- The upper or lower edge of an open pushing front on a small airboat. Stranded model boats lean against it.
- Measured from its middle: nine upright tubes of 4 mm meet it at right angles, 56.5 mm apart, the outermost at ±226 mm. Their ends are hollowed to sit on a 4 mm round bar and are soldered there.
- Tubes from behind hold the five middle uprights, 31 mm above the lower edge and 90 mm below the upper one. The middle upright and the two outermost are also held close under the upper edge. Nothing holds the outermost ones at the foot.
- Load: 2.5 N anywhere between two uprights; now and then a bump at 1 m/s on one end.
- It overhangs the bow, so every gram counts.
- The front must fit a box 520 mm wide.
- Pond and pool water. 10,000 a year.

Nothing has to be cut into this piece, because the uprights are shaped to fit it. It is a straight length of drawn brass tube, sawn square at both ends. Brass takes soft solder readily and does not rust.

The uprights ask for 4 mm outside. The lower rail has the harder task: it overhangs the last upright that is held at mid-height by 226 − 113 = 113 mm. With a 0.35 mm wall, 2.5 N near its end gives 2.5 × 113 = 283 N·mm. On 3.4 mm³ that is 83 MPa, about a fifth of the 400 MPa or so at which hard-drawn brass yields. The rail weighs 16 g; a solid bar would weigh about 49 g.

The bump is still open. About 400 × 3.4 / 113 = 12 N on an end of the lower rail bends it for good, and how hard a bump at 1 m/s hits depends on how far boat and frame give. Run a finished boat into a wall at that speed, one lower end first. If the rail stays bent, the outermost uprights need a stay at the foot.

The length is 456 mm. Each end lies flush with the outer side of the last upright, so no stub sticks out to catch a model's rigging, and the box keeps 64 mm of room.

The part in OpenSCAD (millimetres):

```openscad
// Rail. The origin lies on the axis at one end and x runs along the tube, so its middle is at x = 228.

$fn = 96;

TUBE_D = 4;
TUBE_WALL = 0.35;  // hard drawn
GRILLE_PITCH = 56.5;
GRILLE_BAYS = 8;
GRILLE_HALF = GRILLE_PITCH * GRILLE_BAYS / 2;

length = 2 * GRILLE_HALF + TUBE_D;

rotate([90, 0, 90])
    linear_extrude(length)
        difference() {
            circle(d = TUBE_D);
            circle(d = TUBE_D - 2 * TUBE_WALL);
        }
```
